Our vacuum pump has two cylinder heads whose chambers must be linked, intake to intake and exhaust to exhaust. Each link is a short air tube, so we need 20,000 a year.

The heads' facing sides are 44 mm apart. Each has a reamed socket, 12 mm in diameter and 6.5 mm deep, in line with its partner. The socket's mouth is countersunk to 13.4 mm, and a passage of about 8.5 mm leads on from its floor. An O-ring of 9.5 x 1.5 mm seals in each socket.

The fitter joins both heads by the tubes on the bench, then lowers the set on the cylinders and bolts it down. The tubes must allow for small errors in the heads' spacing and need no tools.

Half of the pump's 180 L/min passes through each tube. Pressure in the intake link falls to -95 kPa gauge. The air is clean and dry, and we estimate 80 °C at the heads.

The sockets can hold the tube by themselves: their floors are 57 mm apart and the tube is 56.4 mm long. It cannot fall out, and 0.6 mm of total end play takes up errors in the heads' spacing. Sealing round the outside, not on the ends, lets it float like this.

It is turned from 12 x 8 mm tube in 6061-T6, so only the ends need cutting. They are reduced to 11.9 mm to slide into the 12 mm sockets, with a small chamfer for entry.

Each O-ring groove is 9.6 mm in diameter and 2 mm wide. It leaves 1.2 mm for the 1.5 mm cord, a squeeze of 20%.

The 8 mm bore carries 90 L/min at 30 m/s (0.0015 m³/s over 50 mm²). One velocity head is then 0.5 x 1.2 x 30² = 540 Pa, a small loss. The wall under the groove is 0.8 mm; a 9 mm bore would leave only 0.3 mm.

The part in FreeCAD (millimetres):

```python
"""Transfer tube."""

import FreeCAD as App
import Part
from FreeCAD import Vector

CYLINDER_X = 77
HEAD_L = 110
TUBE_D = 12
TUBE_BORE = 8
TUBE_SOCKET, TUBE_NOSE, TUBE_GROOVE, TUBE_GROOVE_W, TUBE_SEAL = 6.5, 11.9, 9.6, 2, 2.6
TUBE_L = 2 * (CYLINDER_X - HEAD_L / 2 + TUBE_SOCKET) - 0.6


def turned(*outline):
    """A solid of revolution about z from (radius, z) corners."""
    points = [Vector(r, 0, z) for r, z in outline]
    face = Part.Face(Part.makePolygon(points + points[:1]))
    return face.revolve(Vector(0, 0, 0), Vector(0, 0, 1), 360)


end, nose, root = TUBE_L / 2, TUBE_NOSE / 2, TUBE_GROOVE / 2
near, far = end - TUBE_SEAL - TUBE_GROOVE_W / 2, end - TUBE_SEAL + TUBE_GROOVE_W / 2
half = turned((TUBE_BORE / 2, 0), (TUBE_D / 2, 0), (TUBE_D / 2, end - TUBE_SOCKET - 0.5), (nose, end - TUBE_SOCKET), (nose, near), (root, near),
              (root, far), (nose, far), (nose, end - 0.3), (nose - 0.3, end), (TUBE_BORE / 2, end))
tube = half.fuse(half.mirror(Vector(0, 0, 0), Vector(0, 0, 1))).removeSplitter()

result = tube
Part.show(result)
```
